A motor's position sensor has its rotor on the shaft's rear end, and an M12 × 1 nut clamps it toward the rear bearing. Something has to fill the space between the two and keep the sensor's rotor in line with its stator.

Zero is the rear face of the bearing's inner ring. That ring has a 25 mm bore with rounded edges and a shoulder 33.6 mm across; beyond the shoulder are parts that stand still. The sensor's rotor starts at 7 mm, is 26 mm across and sits on a 12.7 mm shaft. Its stator starts at 7 mm too, with a bore of 26.6 mm, and does not turn. The sensor works with a weak magnetic field, so keep metal away from the stator.

The only load is the nut's clamping force. 3,000 a year.

The two ends want different diameters. At the bearing, the spacer must reach past the ring's 25 mm bore but stay inside its 33.6 mm shoulder, so it is 30 mm across. At the sensor, 30 mm would stand right in front of the stator. The last 3 mm are therefore necked down to 22 mm, which bears on the rotor alone and keeps 2.3 mm from the edge of the stator's bore.

The length of 7 mm puts rotor and stator level. The bore is 12.8 mm, a sliding fit over the shaft.

It is turned from 11SMnPb30 bar and oiled. Steel takes the nut's clamping without creeping, so the sensor's rotor stays tight. Small chamfers on the edges keep burrs out of the clamped faces.

CAD program (FreeCAD, mm):

```python
"""Resolver spacer."""

import FreeCAD as App
import Part
from FreeCAD import Vector

RESOLVER_SEAT_D = 12.7
REAR_BEARING_X = 312
REAR_BEARING_W = 15
RESOLVER_X = 334
RESOLVER_SPACER_D = 30
RESOLVER_NECK = (22, 3)  # diameter and length: the spacer bears on the resolver's rotor only


def half_section(points):
    """The face of a round piece: radius and height."""
    corners = [Vector(r, 0, z) for r, z in points]
    return Part.Face(Part.makePolygon(corners + corners[:1]))


RESOLVER_SPACER = (RESOLVER_SEAT_D + 0.1, RESOLVER_SPACER_D, RESOLVER_X - REAR_BEARING_X - REAR_BEARING_W)

edge = 0.4
a, r = RESOLVER_SPACER[0] / 2, RESOLVER_SPACER_D / 2
neck, length = RESOLVER_NECK[0] / 2, RESOLVER_SPACER[2]
step = length - RESOLVER_NECK[1]

section = half_section([
    (a + edge, 0),
    (r - edge, 0),
    (r, edge),
    (r, step - edge),
    (r - edge, step),
    (neck, step),
    (neck, length - edge),
    (neck - edge, length),
    (a + edge, length),
    (a, length - edge),
    (a, edge),
])

result = section.revolve(Vector(0, 0, 0), Vector(0, 0, 1), 360)
Part.show(result)
```
